This part closes the rear of a double-walled water jacket in vacuum, joins it to three legs and seats a heater's base plate.

From the axis (radius, angle):
- outer tube 60.3 mm outside, 58.5 inside; inner tube 50.8 outside, 49.0 inside
- 4 mm water legs at 27.3 mm, 32° and 178°; 4 mm dry leg at 27 mm, 285°
- 3 mm return tube inside the jacket at 27.15 mm, 32°
- base plate in front, with M3 screws at 15 mm, 50°, 160° and 255°
- live 2 mm pins with 5 mm washers at 17.2 mm, 93° and 117°; keep 1.5 mm clear
- 12 mm hub on the axis
- threaded holes in the plate at 19.8 mm, 45°, 165° and 285°, which must vent rearward

Water is at 4 bar and 30 l/h; the legs carry 15 N in all. Make 60 a year.

Both jacket tubes must sit true to each other, so their registers are turned in one chucking from 316L. The ring steps down from a 60.3 mm rim to 58.2 mm for the outer tube and 48.7 mm for the inner one. Between them a 2 mm collar, flush with the inner tube, lifts that tube's weld clear of the water holes. The total length is 9 mm.

The leg sockets are 1.5 mm deep in a 2.5 mm rim. That leaves 1 mm of metal behind them where water reaches the outer tube's joint. Water passes through 2.5 mm holes, and the return tube has its own seat in front.

A 22 mm bore clears the hub. Two 8.5 mm holes for the live pins run into one window and leave 1.75 mm round the washers. Three more 2.5 mm holes vent the plate's threads.

The model, in FreeCAD:

```python
"""Rear ring."""

from math import cos, radians, sin
import FreeCAD as App
import Part
from FreeCAD import Vector

POWER_ANGLE = 105
WATER_SPREAD = 73
WATER_ANGLES = (POWER_ANGLE - WATER_SPREAD, POWER_ANGLE + WATER_SPREAD)
STRUT_ANGLE = POWER_ANGLE + 180
LEG_R = 27.3
STRUT_R = 27
BREAK = 0.3
LEG_HOLE = 4.1
LEG_SOCKET = 1.5
JACKET_D = 60.325
LINER_D, JACKET_WALL, TUBE_PLAY = 50.8, 0.9, 0.3
JACKET_BORE, LINER_BORE = JACKET_D - 2 * JACKET_WALL, LINER_D - 2 * JACKET_WALL
RIM, SPIGOT, LINER_SPIGOT = 2.5, 2.5, 2  # the rim keeps the shell's weld clear of the legs' sockets
COLLAR = 2  # lifts the liner's flush butt weld clear of the water holes and the riser
REAR_T = RIM + SPIGOT + COLLAR + LINER_SPIGOT
REAR_BORE, WINDOW_D, WATER_HOLE = 22, 8.5, 2.5
RISER_R, RISER_HOLE, RISER_SOCKET = 27.15, 3.1, 1.5
BASE_SCREW_HOLE = 3.4
BASE_SCREW_R = 15
BASE_SCREW_ANGLES = (50, 160, 255)  # aside from the legs, for the key
WIRE_D = 0.7
WIRE_R = 17
RUNS = 24
ROD_R = 19.8
ROD_ANGLES = [STRUT_ANGLE + a for a in (-120, 0, 120)]
LEAD_D = 2
LEAD_X, LEAD_Y = WIRE_R * cos(radians(180 / RUNS)), WIRE_R * sin(radians(180 / RUNS)) + (WIRE_D + LEAD_D) / 2
LEADS = [App.Rotation(Vector(0, 0, 1), POWER_ANGLE).multVec(Vector(LEAD_X, y, 0)) for y in (-LEAD_Y, LEAD_Y)]


def polar(r, *angles):
    return [Vector(r * cos(radians(a)), r * sin(radians(a)), 0) for a in angles]


def cylinders(points, d, z, height):
    return [Part.makeCylinder(d / 2, height, p + Vector(0, 0, z)) for p in points]


jacket_r = JACKET_D / 2
jacket_spigot_r = (JACKET_BORE - TUBE_PLAY) / 2
liner_r = LINER_D / 2
liner_spigot_r = (LINER_BORE - TUBE_PLAY) / 2
profile = [
    (REAR_BORE / 2, 0),
    (jacket_r - BREAK, 0),
    (jacket_r, BREAK),
    (jacket_r, RIM),
    (jacket_spigot_r, RIM),
    (jacket_spigot_r, RIM + SPIGOT),
    (liner_r, RIM + SPIGOT),
    (liner_r, RIM + SPIGOT + COLLAR),
    (liner_spigot_r, RIM + SPIGOT + COLLAR),
    (liner_spigot_r, REAR_T - BREAK),
    (liner_spigot_r - BREAK, REAR_T),
    (REAR_BORE / 2, REAR_T),
]
outline = Part.makePolygon([Vector(r, 0, z) for r, z in profile + profile[:1]])
ring = Part.Face(outline).revolve(Vector(0, 0, 0), Vector(0, 0, 1), 360)

holes = cylinders(LEADS, WINDOW_D, -1, REAR_T + 2)
holes += cylinders(polar(BASE_SCREW_R, *BASE_SCREW_ANGLES), BASE_SCREW_HOLE, -1, REAR_T + 2)
holes += cylinders(polar(LEG_R, *WATER_ANGLES) + polar(STRUT_R, STRUT_ANGLE), LEG_HOLE, -1, LEG_SOCKET + 1)
# water ways, and vents behind the tie rods
holes += cylinders(polar(LEG_R, *WATER_ANGLES) + polar(ROD_R, *ROD_ANGLES), WATER_HOLE, -1, REAR_T + 2)
holes += cylinders(polar(RISER_R, WATER_ANGLES[0]), RISER_HOLE, RIM + SPIGOT - RISER_SOCKET, RISER_SOCKET + 1)
for hole in holes:
    ring = ring.cut(hole)

result = ring.removeSplitter()
Part.show(result)
```
